Each of ten lift motors on an air taxi needs a mount inside its boom or pod, 500 a year in all. The mount bridges two carbon-fibre bulkheads whose facing sides are 426 mm apart, with the motor's axis midway. At each bulkhead four M8 screws arrive square to its face, 27 and 69 mm to either side of the middle and 7.5 mm below the motor's foot, and reach 17 mm past it. The motor sits on top with eight M10 screws on a 220 mm circle, set half a pitch off the line between the bulkheads, and a 189.6 mm spigot 3 mm long. Its leads, up to 16 mm thick, hang down at a radius of 146 mm on the diagonals. The motor pulls up with 3,950 N at most and twists with 555 N m. Between hover and cruise its rigid two-blade rotor also rocks it to and fro. Wash and rain get in.

Everything lies in one plane, so a flat plate will do: 15 mm 7075-T6, laser-cut, tapped in a jig and anodised. Wet carbon eats aluminium through any scratch in the anodising, so each end must be bedded in sealant on a ply of glass. As drawn the plate fills the whole 426 mm, so it must be cut 0.5 mm shorter at each end to make room for them. The thickness leaves room for M8 threads in its end faces, 20 mm deep.

A ring, 250 mm outside and 190 inside, takes the motor's spigot and screws. Arms 160 mm wide run from it to the bulkheads. They are wide enough for the outer screws and narrow enough to leave the diagonals free for the leads.

The weakest place is the ring at the screw holes nearest its sides. Half the thrust from each bulkhead bends it there with 279 N m, on 45 mm of metal: 165 MPa at peak thrust, even if the motor's foot adds no stiffness. The twist puts 1.3 kN sideways on each end, about 330 N a screw. These sums leave out the rotor's rocking, which loads the ring anew at every turn. Its size must be found, and the ring checked for fatigue with it, before the mount is made.

A 52 by 84 mm window lightens each arm, and still leaves 38 mm on either side.

The model, in build123d:

```python
"""Lift mount."""

import math
from functools import cache
from typing import NamedTuple
from build123d import *

MOUNT_T = 15
MOUNT_REACH = 213
MOUNT_ARM = 160
MOUNT_RING = (190, 250)
MOUNT_SCREWS = (-69, -27, 27, 69)


class Motor(NamedTuple):
    foot: float  # z of the carrier's mounting face
    bore: float  # of the stator
    gap: float  # diameter of the air gap
    outside: float
    poles: int
    teeth: int
    circle: float  # of the mounting screws
    screws: int  # in the mount, and in the hub
    screw: int
    hub_circle: float
    hub: float
    window: tuple  # inner and outer radius of the bell's windows
    air: tuple  # holes in the carrier's floor: diameter, circle, and their angles from each screw
    pilot: float  # diameter of the spigot under the foot
    blade: list  # radius, width, thickness, pitch, rise


LIFT = Motor(-10, 260, 330, 352, 40, 36, 220, 8, 10, 120, 150, (78, 158), (22, 158, (0,)), MOUNT_RING[0] - 0.4,
             [(0, 124, 20, 0, 0), (80, 124, 20, 0, 0), (115, 124, 20, 0, 0), (210, 130, 22, 13, 4), (400, 215, 23, 22, 14), (700, 205, 19, 17, 14), (1050, 170, 15, 12, 14), (1330, 130, 10, 9.5, 14), (1400, 90, 7, 9, 14)])
X = Vector(1, 0, 0)
Z = Vector(0, 0, 1)
TAP_DRILL = {3: 2.5, 4: 3.3, 5: 4.2, 6: 5, 8: 6.8, 10: 8.5, 12: 10.2, 16: 14}


def rod(diameter, start, way, length):
    return Solid.make_cylinder(diameter / 2, length, Plane(start, z_dir=way))


def circle_of(count, diameter, start=0.5):
    return [(diameter / 2 * math.cos(turn), diameter / 2 * math.sin(turn)) for turn in (2 * math.pi * (k + start) / count for k in range(count))]


class Drilled(NamedTuple):
    """A drilled hole, tapped as deep as thread, and countersunk as wide as sink."""

    at: Vector
    along: Vector
    d: float
    depth: float
    thread: float = 0
    sink: float = 0

    def cutters(self):
        at, along = Vector(self.at), Vector(self.along)
        blind = [rod(TAP_DRILL[self.d], at, along, self.depth)] if 0 < self.thread < self.depth else []
        cone = [Solid.make_cone(self.sink / 2 + 1, 0, self.sink / 2 + 1, Plane(at - along, z_dir=along))] if self.sink else []
        return [rod(self.d, at - along, along, (self.thread or self.depth) + 1), *blind, *cone]


def drilled(holes):
    return [cutter for hole in holes for cutter in hole.cutters()]


def plate(outline, thickness, holes=(), slots=(), drilling=()):
    """A flat piece. holes: x, y, diameter; slots: x, y, width, height."""
    with BuildPart() as flat:
        with BuildSketch():
            add(outline)
            for x, y, d in holes:
                with Locations((x, y)):
                    Circle(d / 2, mode=Mode.SUBTRACT)
            for x, y, width, height in slots:
                with Locations((x, y)):
                    Rectangle(width, height, mode=Mode.SUBTRACT)
        extrude(amount=thickness)
        if drilling:
            add(drilled(drilling), mode=Mode.SUBTRACT)
    return flat.part


def mount_holes(motor):
    return [Drilled((*spot, MOUNT_T), -Z, motor.screw, MOUNT_T, MOUNT_T) for spot in circle_of(motor.screws, motor.circle)]


MOUNT_HOLES = mount_holes(LIFT) + [Drilled((way * MOUNT_REACH, y, MOUNT_T / 2), X * -way, 8, 25, 20) for way in (-1, 1) for y in MOUNT_SCREWS]


def lift_mount_outline():
    with BuildSketch() as outline:
        Circle(MOUNT_RING[1] / 2)
        Rectangle(2 * MOUNT_REACH, MOUNT_ARM)
        fillet(outline.vertices().filter_by(lambda v: abs(v.X) < MOUNT_RING[1] / 2 - 1 and abs(v.Y) > 1), 30)
        Circle(MOUNT_RING[0] / 2, mode=Mode.SUBTRACT)
        with Locations(*[(way * (MOUNT_REACH - 58), 0) for way in (-1, 1)]):
            RectangleRounded(52, 84, 15, mode=Mode.SUBTRACT)
    return outline.face()


@cache
def make_lift_mount():
    return plate(lift_mount_outline(), MOUNT_T, drilling=MOUNT_HOLES)


result = make_lift_mount()
```
